White work surface over an analyzer's sample disk; it catches drips. Datum: disk axis, deck top; x right, y rear, in mm.

- Neighbours: side panel x −215.7, cuvette track x 190, rear wall y 333, front band's face y −180 and top z −15.
- Disk cover: spigot radius 145.6, 4 deep, under a rim of radius 152; key 8 wide at the rear, to radius 149.5.
- Well round the disk: outside radius 152.5, top z −6; its wall is cut down to z −82 at the port.
- The band has a port 217 wide about x −6, floor at z −84.7, corners 26.7. Hands reach the racks through it.
- Column, 13 across: (30, 210). Needle passes at (155, 204).
- Wash wells, 15.8 across: (124, 128), (177, 109), (146, 163).
- Syringe, 50 × 24: (59, 285).
- Tubes and leads: (−173, 267), (−27, 293), (59, 314), (14, 318), (−207, −63).
- M4 posts: (−195, −143), (168, −143), (168, 35), (87, 153), (−173, 307); hood posts (−123, 178), (−28, 247).
- M3 fittings: (21, 184), (39, 184), (5, 300), (23, 300), (−138, 285), (−58, 285).
- 600 yearly.

The surface needs a sunken port, a keyed disk opening and some twenty holes in one drip-catching skin. I mould it in flame-retardant ABS with a 4 mm wall. Folded sheet would need the port welded in and sealed.

The plate is about 403 × 512 mm. Its front edge turns down 14 mm, with a 3 mm round on top, and ends 1 mm above the band, nearly flush with its face, so that most of a spill over the edge runs down outside.

The port is a trough 80 mm deep inside at the front, 84 mm with its floor. It narrows by 5° a side toward the disk and ends where it opens into the well. Its sides open upward by 3°, which frees it from the mould.

The disk opening has a radius of 146 mm, 0.4 more than the cover's spigot, and a slot 8.6 mm wide for the key. Larger openings taper by 2° for release. The column's hole is 16 mm, 1.5 mm clear all round. The wash wells drop into 16 mm holes and hang by their rims. Screw holes are 4.5 and 3.4 mm.

CAD program (FreeCAD, mm):

```python
"""Left deck. White deck over the sample disk, with the rack port sunk into its front.

The origin is the analyzer's, not the brief's datum: the disk axis stands at (-252, -95), and the deck's top lies at z = 300.
"""

import FreeCAD as App
import Part
from FreeCAD import Vector
from math import acos, atan2, cos, degrees, dist, radians, sin, tan

SKIN = 2.28
CLEAR = {2: 2.4, 3: 3.4, 4: 4.5, 5: 5.5}  # clearance holes by thread
HALF, FRONT, REAR = 470, -275, 350
INNER = HALF - SKIN
DECK_Z = 300
DECK_T = 4
SLANT = 16
MID = -22  # the line of the loader, about which the deck is laid out
WALL_Y = 238
DISK_OFFSET, DISK_Y, COLUMN_OFFSET, COLUMN_Y = 230, -95, 200, 115
SAMPLE = (MID - DISK_OFFSET, DISK_Y)
COLUMNS = [(MID - COLUMN_OFFSET, COLUMN_Y), (MID + COLUMN_OFFSET, COLUMN_Y), (39, 10)]  # sample probe, reagent probe, mixer
INCUBATOR = (MID, 204)
PROBE_REACH, MIXER_REACH, WASH_ANGLE, MIXER_WASH_ANGLE, ISE_CUP_ANGLE = 125, 114, 41, 178, -22
SPLINE_D = 13
COVER_R = 152
OPENING_R = 146
DECK_LIP = 14
PORT_X, PORT_HALF, PORT_Z, PORT_ROUND, PORT_BACK = -258, 108, 216, 26, -172
WHITE_TABS = ((-375, 83), (-280, 152))
WASH_D = 16
LEFT_WELLS = (0, 2, 3)
TRACK_HALF = 40
STRIP_R = 125.5
STRIP_T = 8.5
CELL_R = STRIP_R - STRIP_T / 2
PUMPS = ((-193, 217), (321, 137))
SYRINGE_Y = -27
HINGE = (235, 455)
MAGNET_U = 440


def slope(angle):
    return tan(radians(angle))


def polar(r, angle, centre=(0, 0)):
    return (centre[0] + r * cos(radians(angle)), centre[1] + r * sin(radians(angle)))


def bearing_to(a, b):
    """The direction from a to b, in degrees from +x."""
    return degrees(atan2(b[1] - a[1], b[0] - a[0]))


def station(column, reach, centre, r, side):
    """The angle at which an arm brings its tip over a circle of radius r about centre."""
    d = dist(column, centre)
    return bearing_to(column, centre) + side * degrees(acos((reach**2 + d**2 - r**2) / (2 * reach * d)))


def pane(x0, x1, y0, y1, z, r=0):
    """A rectangular wire at height z, with its corners rounded by r."""
    if not r:
        points = [(x0, y0), (x1, y0), (x1, y1), (x0, y1), (x0, y0)]
        return Part.makePolygon([Vector(x, y, z) for x, y in points])
    centres = [(x0 + r, y0 + r), (x1 - r, y0 + r), (x1 - r, y1 - r), (x0 + r, y1 - r)]
    arcs = [[Vector(*polar(r, start + turn, c), z) for turn in (0, 45, 90)] for c, start in zip(centres, (180, 270, 0, 90))]
    edges = []
    for arc, following in zip(arcs, arcs[1:] + arcs[:1]):
        edges += [Part.Arc(*arc).toShape(), Part.makeLine(arc[2], following[0])]
    return Part.Wire(edges)


def drafted_pane(x0, x1, y0, y1, z0, z1, draft, r=0):
    """The solid on a pane at z0 that widens by the draft on its way to z1."""
    d = abs(z1 - z0) * slope(draft)
    wide = pane(x0 - d, x1 + d, y0 - d, y1 + d, z1, r + d if r else 0)
    return Part.makeLoft([pane(x0, x1, y0, y1, z0, r), wide], True, True)


def drafted_disc(r, centre, z0, z1, draft):
    """The solid on a disc at z0 that widens by the draft on its way up to z1."""
    return Part.makeCone(r, r + (z1 - z0) * slope(draft), z1 - z0, Vector(*centre, z0))


def through(points, d, top, depth):
    return [Part.makeCylinder(d / 2, depth, Vector(*p, top - depth)) for p in points]


DOSE_ANGLES = [station(COLUMNS[k], PROBE_REACH, INCUBATOR, CELL_R, side) for k, side in enumerate((-1, 1))]
DOSE_STATIONS = [polar(PROBE_REACH, angle, column) for angle, column in zip(DOSE_ANGLES, COLUMNS)]
WASH_STATIONS = [polar(PROBE_REACH, -WASH_ANGLE, COLUMNS[0]), polar(PROBE_REACH, 180 + WASH_ANGLE, COLUMNS[1]), polar(MIXER_REACH, MIXER_WASH_ANGLE, COLUMNS[2])]
WASH_STATIONS.append(polar(PROBE_REACH, ISE_CUP_ANGLE, COLUMNS[0]))  # the same well serves as the electrodes' sample cup
LEFT_DECK_BOLTS = [(-447, -238), (-84, -238), (-84, -60), (-165, 58), (-425, 212)]
COLLAR_BOLTS = [(COLUMNS[0][0] + x, COLUMNS[0][1] - 26) for x in (-9, 9)]
CLOT_SENSORS = [(-238, 205), (244, 82)]
CLOT_BOLTS, CLOT_HOLES = [(-9, 0), (9, 0)], [(-238, 223), (217, 82)]
ISE_AT, ISE_BOLTS = (-350, 190), [(-40, 0), (40, 0)]
RIM = App.Placement(Vector(0, *HINGE), App.Rotation(Vector(1, 0, 0), SLANT))  # the lid when shut
LID_SWITCH_LEAD = 9
LID_SWITCH_HOLE = RIM.multVec(Vector(-INNER + LID_SWITCH_LEAD, -MAGNET_U + 27, -15))


def port_section(inset, y):
    """The rack port's trough across x at depth y; it narrows toward the disk."""
    inset += (y - FRONT) * slope(5)
    low, high, lean = PORT_Z + inset, DECK_Z + 60, 3

    def half(z):
        return PORT_HALF - inset + (z - PORT_Z) * slope(lean)

    r = PORT_ROUND - inset
    centre = (half(low) - r * slope((90 - lean) / 2), low + r)
    corner = [polar(r, angle, centre) for angle in (-90, -(90 + lean) / 2, -lean)]
    right = [Vector(PORT_X + u, y, z) for u, z in corner]
    left = [Vector(PORT_X - u, y, z) for u, z in reversed(corner)]
    top_right = Vector(PORT_X + half(high), y, high)
    top_left = Vector(PORT_X - half(high), y, high)
    return Part.Wire([
        Part.Arc(*right).toShape(),
        Part.makeLine(right[2], top_right),
        Part.makeLine(top_right, top_left),
        Part.makeLine(top_left, left[0]),
        Part.Arc(*left).toShape(),
        Part.makeLine(left[2], right[0]),
    ])


def deck_room(wall):
    """All that lies under a deck and behind its front lip."""
    low, lip = PORT_Z - 80, FRONT + 0.5 + wall
    points = [(lip - (DECK_Z - low) * slope(1), low), (REAR, low), (REAR, DECK_Z - wall), (lip, DECK_Z - wall)]
    section = Part.makePolygon([Vector(-HALF - 80, y, z) for y, z in points + points[:1]])
    return Part.Face(section).extrude(Vector(2 * (HALF + 80), 0, 0))


def port_body(inset, front=FRONT - 6):
    return Part.makeLoft([port_section(inset, y) for y in (front, PORT_BACK + 22)], True, True)


def deck_outline(x0, x1, y1, low):
    return drafted_pane(x0, x1, FRONT + 0.5, y1, DECK_Z, low, 1)


def pump_window(pump):
    y = pump[1] + SYRINGE_Y
    return drafted_pane(pump[0] - 27, pump[0] + 27, y - 14, y + 14, DECK_Z - DECK_T, DECK_Z + 1, 2, 3)


def round_opening(r, centre):
    return drafted_disc(r, centre, DECK_Z - DECK_T, DECK_Z + 1, 2)


def disk_opening(centre):
    x, y = centre
    return [
        round_opening(OPENING_R, centre),
        drafted_pane(x - 4.3, x + 4.3, y, y + OPENING_R + 4, DECK_Z - DECK_T, DECK_Z + 1, 2),  # keys the cover
    ]


def port_mouth():
    """Where the port opens into the well."""
    return port_body(-0.5).common(drafted_disc(COVER_R + 2, SAMPLE, PORT_Z - 5, DECK_Z + 1, 1))


LEFT_DECK = (1.8 - INNER, MID - TRACK_HALF - 0.8, WALL_Y - 0.8)  # left, right and rear edge

deck = deck_outline(*LEFT_DECK, DECK_Z - DECK_LIP)
front_edge = [e for e in deck.Edges if abs(e.CenterOfMass.z - DECK_Z) < 1e-3 and abs(e.CenterOfMass.y - FRONT - 0.5) < 1e-3]
deck = deck.makeFillet(3, front_edge)
deck = deck.cut(deck_room(DECK_T))
deck = deck.fuse(port_body(0).common(deck_outline(*LEFT_DECK, PORT_Z - 5))).removeSplitter()
deck = deck.cut(port_body(DECK_T))
deck = deck.cut(port_mouth())

openings = disk_opening(SAMPLE)
openings.append(pump_window(PUMPS[0]))
for point, d in ((COLUMNS[0], SPLINE_D + 3), (DOSE_STATIONS[0], 14), ((-425, 172), 16), ((-279, 198), 22), ((-193, 219), 20), (CLOT_HOLES[0], 16), ((LID_SWITCH_HOLE.x, LID_SWITCH_HOLE.y), 7)):
    openings.append(round_opening(d / 2, point))
for opening in openings:
    deck = deck.cut(opening)

clot_bolts = [(CLOT_SENSORS[0][0] + x, CLOT_SENSORS[0][1] + y) for x, y in CLOT_BOLTS]
ise_bolts = [(ISE_AT[0] + x, ISE_AT[1] + y) for x, y in ISE_BOLTS]
holes = through([WASH_STATIONS[k] for k in LEFT_WELLS], WASH_D, DECK_Z, DECK_T)
holes += through([*LEFT_DECK_BOLTS, *WHITE_TABS], CLEAR[4], DECK_Z, DECK_T)
holes += through([*COLLAR_BOLTS, *clot_bolts, *ise_bolts], CLEAR[3], DECK_Z, DECK_T)
for hole in holes:
    deck = deck.cut(hole)

result = deck.removeSplitter()
Part.show(result)
```
